- Function: last gear of a robot's track drive, on the wheel's axle.
- Axial datum: the axle's shoulder, 17 mm in diameter, against which the gear is clamped. A spacer of the same diameter presses on its other face, at 10.
- Axle seat 13.98 mm, with a 5 × 5 × 10 parallel key (round ends) that stands 2 mm out of it.
- On the left track it meshes with a 20-tooth pinion at 38.125 mm; on the right with a 36-tooth gear at 48.125 mm. Both have module 1.25, a 20 degree pressure angle and teeth from 0 to 10, thinned by 0.05 mm.
- Fixed parts lie at −1 and at 11.
- Peak torque 11 N·m, for 20 s a minute at most, and rated torque 5.3 N·m, at up to 107 rpm, in both directions.
- Greased, in a closed case, at up to about 75 °C.
- 80 a year, one design for both sides.

The tooth count follows from the centre distances: 2 × 38.125 / 1.25 − 20 = 41, and 2 × 48.125 / 1.25 − 36 = 41 as well. So one gear serves both tracks.

At 11 N·m the teeth carry 11,000 / 25.6 = 430 N. With 10 mm of width and a form factor of 0.39 they bend at 430 / (10 × 1.25 × 0.39) = 88 MPa. That is light work for 42CrMo4. The flanks work harder: on the 20-tooth pinion they press at 190 × 2.5 × √(430 / (10 × 25) × 61 / 41) = 760 MPa at the peak, and at 530 MPa at the rated 5.3 N·m. Quenched and tempered to 300 HB, the steel bears about 750 MPa lastingly, which is enough for such short peaks, so it must be bought in that state. The blank is turned, the keyway broached and the teeth hobbed.

The body is a plain disc as wide as its teeth, without a hub, because there is only 1 mm free on either side. The bore is 14 mm and slides on the axle, with a 0.5 mm chamfer at the shoulder to clear its corner. The keyway is 5 mm wide and 2.3 mm deep, so the key doesn't touch its roof. The key's straight 5 mm bears about 11,000 / 7 / (2 × 5) = 157 MPa.

The teeth are thinned by 0.05 mm, as are those they mesh with, which gives 0.1 mm of backlash.

CAD program (CadQuery, mm):

```python
"""Axle gear."""

import math
import cadquery as cq

LEAD = 0.5  # chamfer of the bore
GEAR_SEAT = 14
KEY = (10, 5, 3, 2.3)  # DIN 6885: length, side, depth in the shaft, depth in the hub
MODULE, BACKLASH, PRESSURE = 1.25, 0.1, 20
GEAR_TEETH = 41
GEAR_W = 10


def polar(r, degrees):
    return r * math.cos(math.radians(degrees)), r * math.sin(math.radians(degrees))


def gear_outline(teeth):
    """Involute teeth, the first one on +x."""
    pitch = MODULE * teeth / 2
    base, root, tip = pitch * math.cos(math.radians(PRESSURE)), pitch - 1.25 * MODULE, pitch + MODULE

    def half_angle(r):
        involute = lambda at: math.tan(math.acos(base / at)) - math.acos(base / at)
        return math.degrees((math.pi * MODULE - BACKLASH) / (4 * pitch) + involute(pitch) - involute(r))

    radii = [base + (tip - base) * (k / 5) ** 1.5 for k in range(6)]
    step, foot = 360 / teeth, half_angle(base)
    outline = cq.Workplane("XY").moveTo(*polar(root, -foot))
    for at in (k * step for k in range(teeth)):
        outline = (
            outline.lineTo(*polar(base, at - foot))
            .spline([polar(r, at - half_angle(r)) for r in radii[1:]], includeCurrent=True)
            .threePointArc(polar(tip, at), polar(tip, at + half_angle(tip)))
            .spline([polar(r, at + half_angle(r)) for r in radii[-2::-1]], includeCurrent=True)
            .lineTo(*polar(root, at + foot))
            .threePointArc(polar(root, at + step / 2), polar(root, at + step - foot))
        )
    return outline.close()


gear = (
    gear_outline(GEAR_TEETH)
    .moveTo(0, 0)
    .circle(GEAR_SEAT / 2)
    .extrude(GEAR_W)
    .edges(cq.selectors.NearestToPointSelector((0, 0, 0)))
    .chamfer(LEAD)
)
keyway = cq.Workplane("XY").box(GEAR_SEAT / 2 + KEY[3], KEY[1], GEAR_W, centered=(False, True, False))

result = gear.cut(keyway)
```
